Poultry shears need a palm grip on their front blade, 50,000 a year, that takes a 400 N squeeze 100 mm behind the pivot and is often left wet. Taking the pivot axis as origin, x backwards, y up and z = 0 where the blades meet, the steel tang lies at z = 0 to 4 as far as x = 55 and at z = -2.5 to 1.9 from x = 82, is 6 to 9 mm wide in the grip, and has 2.5 mm holes at (90, 32.5) and (139, 25.2). A 14 mm emblem with a 6.04 mm stem goes into a 6 mm bore in the tang at (39.2, 18.1), its underside at z = 4.9, and a latch sweeps over this area with its underside at z = 7.5.

The palm needs width and the tang needs covering, so I mould 30% glass-filled polypropylene over the steel. It fills the two holes and can't slide off. The squeeze acts along y, so what spreads it over the palm is the handle's thickness along z: 12 mm, against 4.4 mm of bare tang. Along y, the head is about 25 mm wide to cover the tang's broad front end and take the emblem, and the grip behind it narrows to 11 to 13 mm.

At 12 mm thick, the handle's face is at z = 6, which leaves 1.5 mm under the latch. Both halves are drafted 1° from the parting plane, and the edges have 4 mm radii. The tang is covered by 2.4 mm at the sides.

The emblem sits in a recess 14.4 mm wide and 1.1 mm deep, with 0.2 mm of play all round, so its press fit acts only on the steel and doesn't load the plastic. A core pin keeps the melt out of the tang's bore; behind the tang the plastic is closed.

The part in CadQuery (millimetres):

```python
"""Upper handle."""

import math
import cadquery as cq

UPPER_HANDLE = [
    (20, 18.5, 9.5), (35.5, 31.5, 11), (47, 29.5, 28), (75, 37, 185), (106.5, 41.5, 95), (142, 31.5, 70), (156.5, 19.5, 10),
    (162, 3, 4.5), (133.5, 23.5, 60), (107.5, 28, 70), (78, 24.5, 140), (54.5, 15, 17), (50, 8.3, 5), (35, 4.7, 15), (21.5, 4.4, 9)]
HANDLE_EDGE_R = 4
HANDLE_T, DRAFT = 12, 1
COVER = 2.4  # plastic beside the tangs, which follow the handles
KEY_D = 2.5
CRANK, TANG_Z = (55, 82), -0.3  # the tangs are cranked into the grips' middle, a little nearer the back
UPPER_SUPPORTS = [(90, 32.5), (139, 25.2)]
BLADE_T, STOCK = 4, 0.1  # as ground, and the least that the wheel takes off a face
SHANK = [(26, 7.3, 6), (9.5, -6.4, 2), (-25.5, 2.4, 10), (26, 19.8, 10)]
SET = 0.2
EMBLEM_AT = (39.2, 18.1)
EMBLEM_D = 14
EMBLEM_SINK, EMBLEM_ROOM = 1.1, 0.2  # depth of its recess, and play in the plastic
EMBLEM_BORE = 6
EMBLEM_GRIP = 0.04
STRIP_T = BLADE_T + SET + 2 * STOCK
EMBLEM_STEM_R = (EMBLEM_BORE + EMBLEM_GRIP) / 2


def outline(corners):
    """A closed wire through the corners (x, y, radius), each rounded."""
    corners = corners[::-1]
    points = [cq.Vector(*c[:2]) for c in corners]
    wire = cq.Workplane("XY")
    for k, (point, corner) in enumerate(zip(points, corners)):
        u, v = (point - points[k - 1]).normalized(), (points[(k + 1) % len(points)] - point).normalized()
        radius, half = corner[2], u.getAngle(v) / 2
        start = point - u * (radius * math.tan(half))
        middle = point + (v - u).normalized() * (radius / math.cos(half) - radius)
        end = point + v * (radius * math.tan(half))
        wire = wire.lineTo(start.x, start.y) if k else wire.moveTo(start.x, start.y)
        wire = wire.threePointArc((middle.x, middle.y), (end.x, end.y))
    return wire.close()


def inset(corners, by):
    """The corners of an outline that lies evenly inside the given one."""
    points, inner = [cq.Vector(*c[:2]) for c in corners], []
    for k, corner in enumerate(corners):
        u, v = (points[k] - points[k - 1]).normalized(), (points[(k + 1) % len(points)] - points[k]).normalized()
        w = (u + v) * (by / (1 + u.dot(v)))
        inner.append((points[k].x + w.y, points[k].y - w.x, corner[2] + math.copysign(by, u.cross(v).z)))
    return inner


def tang():
    """The blade's flat shank and its cranked tang, which is not ground."""
    (start, end), tail = CRANK, 165
    inner, outer = -(SET + STOCK), BLADE_T + STOCK
    crank = TANG_Z - (BLADE_T - SET) / 2
    profile = [
        (0, 0), (0, BLADE_T), (start, BLADE_T), (start, outer), (end, outer + crank), (tail, outer + crank),
        (tail, inner + crank), (end, inner + crank), (start, inner), (start, 0)]
    keys = cq.Workplane("XY").pushPoints(UPPER_SUPPORTS).circle(KEY_D / 2).extrude(2 * STRIP_T, both=True)
    return (
        cq.Workplane("XZ").polyline(profile).close().extrude(50, both=True)
        .intersect(outline(SHANK + inset(UPPER_HANDLE, COVER)[1:-1]).extrude(STRIP_T, both=True))
        .cut(keys)
    )


def grip(corners):
    """A handle's outer form, drafted both ways from the shear plane."""
    height = HANDLE_T / 2
    foot = outline(corners).val()
    top = outline(inset(corners, height * math.tan(math.radians(DRAFT)))).val().translate(cq.Vector(0, 0, height))
    return (
        cq.Workplane(obj=cq.Solid.makeLoft([foot, top], True))
        .faces(">Z").edges().fillet(HANDLE_EDGE_R)
        .mirror("XY", union=True)
    )


def upper_form():
    """With the emblem's recess."""
    return (
        grip(UPPER_HANDLE)
        .copyWorkplane(cq.Workplane("XY", origin=(0, 0, HANDLE_T / 2)))
        .pushPoints([EMBLEM_AT])
        .cboreHole(2 * (EMBLEM_STEM_R + EMBLEM_ROOM), EMBLEM_D + 2 * EMBLEM_ROOM, EMBLEM_SINK, HANDLE_T / 2 - BLADE_T)
    )


result = upper_form().cut(tang())
```
